The water tank of a window cleaning robot is an ABS shell, open below, and this part closes it for good and carries it in the robot. The shell measures 50.5 x 160 mm outside, with 1.6 mm walls and 6 mm corners; from its centre, two posts of the chassis stand at X = 16.75, Y = ±85, with their tops level with the tank's underside. It holds 107 ml of water with some detergent, in any position, near electronics that must stay dry, and 30,000 are needed a year.

The joint is never opened again, so I weld it ultrasonically, and the base is ABS like the shell. It is a flat plate 1.6 mm thick with the shell's outline.

Along the middle of the wall's track runs a ridge 0.6 mm wide and 0.3 mm high. It melts first and forms a continuous seam. Just inside it a lip 1.2 mm high, with 0.1 mm of play and a 5° taper, centres the shell before the weld and stands between the seam and the water.

Two ears, 9 mm wide with 3.3 mm holes, reach past the ends to the posts. The screws therefore stay outside the water space, and there is no hole in the tank's floor to seal. The piece comes out of a plain two-part mould.

The part in CadQuery (millimetres):

```python
"""Tank base, drawn in the robot's frame: the shell's centre lies at X = -83.75, Y = 0, and the tank's underside at Z = 44.5."""

from math import atan, degrees
import cadquery as cq

DRAFT = 1
CLEAR = 3.3
TANK = (-109, -58.5, -80, 80)
TANK_Z = 44.5
TANK_WALL = 1.6
TANK_SCREWS = [(-67, 85), (-67, -85)]
WELD_W, WELD_H = 0.6, 0.3  # the energy directors of the ultrasonic welds


def tank_body(inset, z0, z1, draft=DRAFT):
    """The tank's outline, inset, from z0 to z1 and narrowing on the way by the draft."""
    x0, x1, y0, y1 = TANK
    plane = cq.Plane(((x0 + x1) / 2, (y0 + y1) / 2, z0), (1, 0, 0), (0, 0, z1 - z0))
    outline = cq.Sketch().rect(x1 - x0 - 2 * inset, y1 - y0 - 2 * inset).vertices().fillet(6 - inset)
    return cq.Workplane(plane).placeSketch(outline).extrude(abs(z1 - z0), taper=draft)


def director(inset, z):
    """The ridge that the ultrasonic weld melts, drawn as moulded."""
    slope = degrees(atan((WELD_W / 2 - 0.05) / WELD_H))
    outer = tank_body(inset - WELD_W / 2, z, z + WELD_H, slope)
    return outer.cut(tank_body(inset + 0.05, z + WELD_H, z, slope))


def make_tank_base():
    z, mid = TANK_Z + TANK_WALL, TANK_WALL / 2
    underside = cq.Workplane("XY", origin=(0, 0, TANK_Z))

    # flat lugs with round ends, reaching from the screws into the plate
    tabs = (
        underside.pushPoints([(x, 0.925 * y) for x, y in TANK_SCREWS])
        .slot2D(0.15 * 85 + 9, 9, 90)
        .extrude(TANK_WALL)
    )
    holes = underside.pushPoints(TANK_SCREWS).circle(CLEAR / 2).extrude(TANK_WALL)
    lip = tank_body(TANK_WALL + 0.1, z, z + 1.2, draft=5).cut(tank_body(TANK_WALL + 1.3, z + 1.2, z))

    return (
        tank_body(0, TANK_Z, z, draft=0)
        .union(tabs)
        .cut(holes)
        .union(lip)
        .union(director(mid, z))
    )


result = make_tank_base()
```
